Where eight UV-C lamps rise out of a robot's body, a ring has to cover the gap between them and the plastic hood, keep stray light off the plastic and shed disinfectant outward. Heights count from the top of a flat gasket: the hood's edge, with a radius of 129 mm round the column's axis, stands 3 mm high, and four M4 standoffs end at 10 mm, at a radius of 104 mm, the first 22.5° from forward. The lamps are 38 mm in diameter, at a radius of 96 mm, the first one forward, round a reflector with a radius of 74 mm; none may be touched, and 200 rings are wanted a year.

In direct UV-C a plastic ring would decay, so this is metal. A round, shallow dish at 200 a year suits spinning: one simple mandrel, 1.5 mm of half-hard 1050 aluminium.

The dish lies upside down on the standoffs. Its rim has a radius of 128 mm, 1 mm inside the hood's edge, and its outside reaches down to 0.6 mm above the gasket. As drawn, though, the rim's end is square to the leaning wall, so its inner edge comes within 0.1 mm of the gasket, which spinning can't hold. The rim must be trimmed level, 10.9 mm from the dish's flat outer face, to leave 0.6 mm throughout.

The rim stops the light that passes under the ring. It doesn't hide the hood's edge from the lamps above: from about 30 mm over the gasket upward they shine past the corner onto the whole edge, and onto the hood's top as well, so both need a coat that withstands UV-C. Liquid on the outer part of the ring runs over a 6 mm rounded corner. What runs down the lamps falls through the opening onto the gasket and drains under the rim, so that gap must stay open. Outside it the hood's edge holds back both streams, and they leave at the rear, where the hood is open.

The opening is milled afterwards: a circle with 1 mm round the reflector, and a bay 41 mm wide for each lamp, which leaves 1.5 mm round the glass. The bays end at 116.5 mm, about 3 mm before the corner starts to bend, so the rim stays whole and stiff.

The four screw holes lie on the lands between lamps, where over 30 mm of sheet remains. White powder coat finishes it; this close to the lamps, it too must withstand UV-C.

The part in OpenSCAD (millimetres):

```openscad
// Collar, drawn with its top face down: z = 0 is that face, 11.5 mm above the gasket once fitted.

$fn = 360;

LAMPS = 8;
LAMP_R = 96;
LAMP_GAP_D = 41;
CABLE_BORE = 60;
REFLECTOR_R = 74;
COLLAR_R = 128;
COLLAR_H = 11.5;
SPUN_T = 1.5;
COLLAR_SCREW_R = 104;
CLEAR_4 = 4.5;  // clearance hole for M4

BEND_R = 6;
BEND_STEPS = 24;

BETWEEN = 180 / LAMPS;  // the angle from a lamp to the land beside it

module ring(radius, count, start = 0) {
    for (k = [0 : count - 1])
        rotate([0, 0, start + 360 * k / count])
            translate([radius, 0, 0])
                children();
}

// Room for the reflector, with a bay for each lamp.
module column_opening() {
    circle(REFLECTOR_R + 1);
    ring(LAMP_R - 20, LAMPS)
        hull()
            for (x = [-20, 20])
                translate([x, 0])
                    circle(d = LAMP_GAP_D);
}

// Drawn upside down, as on its mandrel; inset moves the line towards the inner side.
function collar_line(inset = 0) =
    let (
        rim = [COLLAR_R, COLLAR_H - 0.6],
        turn = atan2(rim[1], 4),
        bend = [COLLAR_R - 4 - BEND_R * tan(turn / 2), BEND_R]
    )
    [
        [CABLE_BORE / 2, inset],
        for (i = [0 : BEND_STEPS])
            let (a = -90 + turn * i / BEND_STEPS)
            bend + (BEND_R - inset) * [cos(a), sin(a)],
        rim + inset * [-sin(turn), cos(turn)]
    ];

// Sheet revolved about z, on the inner side of its outer line.
module spun_shell() {
    outer = collar_line();
    inner = collar_line(SPUN_T);
    rotate_extrude()
        polygon(concat(outer, [for (i = [len(inner) - 1 : -1 : 0]) inner[i]]));
}

module collar() {
    difference() {
        spun_shell();
        linear_extrude(height = 2 * COLLAR_H, center = true)
            column_opening();
        ring(COLLAR_SCREW_R, 4, BETWEEN)
            cylinder(h = 2 * COLLAR_H, d = CLEAR_4, center = true);
    }
}

collar();
```
